A glass encoder disc has to turn with a motor shaft, true and square, and this part joins the two. Measure rearward from the shoulder on the shaft's end. The shoulder is flat from 7.6 to 11.2 mm diameter. Behind it stands a ground stub, 7.995 mm across and 8 long, with an M3 thread 6 deep in its end.

The disc is 32 mm across and 1 mm thick with a 12 mm bore. Its rear face belongs at 7.3, within 0.03. It may be set at any angle, and is centred on its track by a camera station while its adhesive cures.

Close by: a fixed plate with a 14 mm hole from 1.5 to 3.5, a fixed shelf 9.6 mm from the axis from 8.3 on, and a circuit board at 14.5. The light detector beside the disc dislikes reflections. Expect 100 °C and accelerations up to 100,000 rad/s².

The disc can only run as true as its seat, so bore, seat and flange are turned in one chucking. Free-cutting steel cuts cleanly and grows nearly like glass. Blackening slows rust and cuts stray light.

The hub is a cup, 11.7 mm outside and 10 long. Its bore is 8.5 deep over an 8 mm stub, so the rim meets the shaft's shoulder before the floor touches. One M3 screw through the 1.5 mm end wall draws it tight at any angle. Disc and hub together need about 0.05 N m at full acceleration. A 500 N screw pull on a 4.9 mm contact radius, at a friction of 0.1, holds 0.25.

The disc lies against a narrow land, 14 mm across, at 7.3. Outside it the flange stands back 0.1 mm and leaves an even gap for the adhesive, so the glue doesn't set the height. The flange is 17.6 mm across, 0.8 clear of the shelf. Inside the disc's bore 0.15 mm is free all round, for centring and growth.

CAD program (OpenSCAD, mm):

```openscad
// Disc hub. A cup that one screw draws against the shaft's shoulder; the disc lies on a land, and is bonded round it. Steel grows nearly like the glass.

$fn = 96;

M3_CLEAR = 3.4;
STUB_D = 8;
STUB_AT = 67;
BASE_AT = 68.5;
BASE_T = 2;
DETECTOR_AT = BASE_AT + BASE_T;
DETECTOR_T = 1;
CHIP_H = 1;
DISC_GAP = 0.8;  // all tolerances together move the gap 0.5 each way; at its widest the beam blurs 0.4 of a pitch
DISC_AT = DETECTOR_AT + DETECTOR_T + CHIP_H + DISC_GAP;
DISC_T = 1;
HUB_D = 11.7;
HUB_FLANGE_D = 17.6;
HUB_FLANGE_T = 1.5;
HUB_L = 10;
HUB_END_T = 1.5;
HUB_CHAMFER = 0.3;
HUB_LAND_D = 14;
GLUE_GAP = 0.1;

r = HUB_D / 2;
bore = STUB_D / 2;
seat = DISC_AT + DISC_T - STUB_AT;
c = HUB_CHAMFER;

module hub() {
    rotate_extrude()
        polygon([
            [bore, c],
            [bore + c, 0],
            [r - c, 0],
            [r, c],
            [r, seat],
            [HUB_LAND_D / 2, seat],
            [HUB_LAND_D / 2 + c, seat + GLUE_GAP],
            [HUB_FLANGE_D / 2, seat + GLUE_GAP],
            [HUB_FLANGE_D / 2, seat + HUB_FLANGE_T],
            [r, seat + HUB_FLANGE_T],
            [r, HUB_L - c],
            [r - c, HUB_L],
            [M3_CLEAR / 2, HUB_L],
            [M3_CLEAR / 2, HUB_L - HUB_END_T],
            [bore, HUB_L - HUB_END_T]
        ]);
}

hub();
```
